This cover closes the top of a hospital delivery robot's base and is seen through a lit slot, close to live electronics. In mm from the robot's centre and the ground, it lies on a steel floor at z 212, 476 × 794. Skirts below it end at z 206.5, on an outline of 490 × 824 with 38 mm corners. Posts and electronics rise through the middle, within x ±145, y ±283. Four nuts on the floor there, at x ±140, reach x ±146.4, and the rubber trim of a cable opening, 1.5 high, reaches y −285. Scanner heads 56 across rise at (198, −367) and (−198, 367). Nuts 13 across and 4.3 high stand on the floor at x ±181, y 128 and 172; studs 6 across end 2 above it at x ±159.5, y 20 and 280. Light channels press down at ten threaded points: x ±159 with y 0 and ±245, and x ±100 with y ±292. It is wiped clean; 200 a year.

The lid is a wide, shallow tray with a clean outer edge, near live parts. Flame-retardant ABS, 3 mm thick, is drawn into a hollow tool. The visible face then touches the tool, so the outline of 490 × 824 mm comes out true to the skirts. The draw is only 8 mm deep, with 1° of draft and a 5 mm edge radius. The rim ends at z 207, 0.5 mm above the skirts.

The rest is routed afterwards. The middle opening is 300 × 572 mm, which clears the posts and electronics by 5 and 3 mm, the nuts inside it by 3.6 mm and the cable opening's rubber trim by 1 mm. The scanners get 59 mm holes, 1.5 mm free all round. The nuts stand 4.3 mm high and the lid is only 3 mm thick, so 16 mm holes let them through; the studs get 10 mm. Ten 4.5 mm holes take the screws of the light channels, whose feet clamp the lid to the floor.

The model, in FreeCAD:

```python
"""Base lid."""

import math
import FreeCAD as App
import Part
from FreeCAD import Vector

SIDES = (1, -1)
CLEAR = {3: 3.4, 4: 4.5, 5: 5.5, 6: 6.6, 8: 9, 10: 11}  # clearance holes, ISO 273
WALL = 3  # thermoformed ABS
DRAFT = math.tan(math.radians(1))
BASE_X, BASE_Y, BASE_R = 245, 412, 38
LID_LOW, LID_TOP, LID_EDGE_R = 207, 215, 5
WELL_X, WELL_Y, WELL_R = 150, 286, 8  # middle opening
SLOT_X, SLOT_Y, DIFFUSER_T = 191, 324, 3
SCANNER_AT, SCANNER_D = (198, -367), 56
PIVOT_Y = 150
ARM_X = 159.5
BUFFER_REACH = 130
HANGER_SCREWS = ((140, 181), 22)
CHANNEL_GAP = 16
CHANNEL_FOOT_HOLE = 13
SIDE_CHANNEL = dict(web=SLOT_X - DIFFUSER_T - CHANNEL_GAP, feet=(-245, 0, 245))
END_CHANNEL = dict(web=SLOT_Y - DIFFUSER_T - CHANNEL_GAP, feet=(-100, 100))


def outline(x, y, radius, z):
    """A rounded rectangle at height z, reaching x and y either side of the middle."""
    arcs = []
    for k, (i, j) in enumerate(((1, 1), (-1, 1), (-1, -1), (1, -1))):
        centre = Vector(i * (x - radius), j * (y - radius), z)
        arcs.append(Part.makeCircle(radius, centre, Vector(0, 0, 1), 90 * k, 90 * (k + 1)))
    edges = []
    for arc, following in zip(arcs, arcs[1:] + arcs[:1]):
        edges += [arc, Part.makeLine(arc.Vertexes[-1].Point, following.Vertexes[0].Point)]
    return Part.Wire(edges)


def grid(us, vs):
    return [(u, v) for u in us for v in vs]


def both(size):
    return (size, -size)


def tub_body(rim, floor, edge, wall=0.0, past=0.0):
    """A drafted tub with the base's outline at its rim and a rounded edge round its floor."""
    wires = []
    for z in (rim - past, floor - wall):
        back = wall + (z - rim) * DRAFT
        wires.append(outline(BASE_X - back, BASE_Y - back, BASE_R - back, z))
    tub = Part.makeLoft(wires, True, True)
    floor_edges = [e for e in tub.Edges if abs(e.CenterOfMass.z - (floor - wall)) < 0.01]
    return tub.makeFillet(edge - wall, floor_edges)


def turned(points):
    """Points of the plan, and their twins half a turn round."""
    return list(points) + [(-u, -v) for u, v in points]


def channel_points(key, across):
    """Places in the plan along all four light channels, across from their webs."""
    return turned([(SIDE_CHANNEL["web"] + across, v) for v in SIDE_CHANNEL[key]] + [(u, -END_CHANNEL["web"] - across) for u in END_CHANNEL[key]])


HANGER_HOLES = [(side * u, PIVOT_Y + v) for side in SIDES for u, v in grid(HANGER_SCREWS[0], both(HANGER_SCREWS[1]))]
BUFFERS = grid(both(ARM_X), [PIVOT_Y + v for v in both(BUFFER_REACH)])
FOOT_HOLES = channel_points("feet", -CHANNEL_FOOT_HOLE)


def lid_holes():
    return [(SCANNER_D + 3, turned([SCANNER_AT])), (CLEAR[4], FOOT_HOLES), (16, [p for p in HANGER_HOLES if abs(p[0]) > WELL_X]), (10, BUFFERS)]


lid = tub_body(LID_LOW, LID_TOP, LID_EDGE_R)
lid = lid.cut(tub_body(LID_LOW, LID_TOP, LID_EDGE_R, WALL, 5))
well = Part.Face(outline(WELL_X, WELL_Y, WELL_R, LID_TOP)).extrude(Vector(0, 0, -WALL - 1))
holes = [
    Part.makeCylinder(d / 2, WALL + 1, Vector(u, v, LID_TOP), Vector(0, 0, -1))
    for d, points in lid_holes()
    for u, v in points
]
lid = lid.cut([well] + holes)

result = lid
Part.show(result)
```
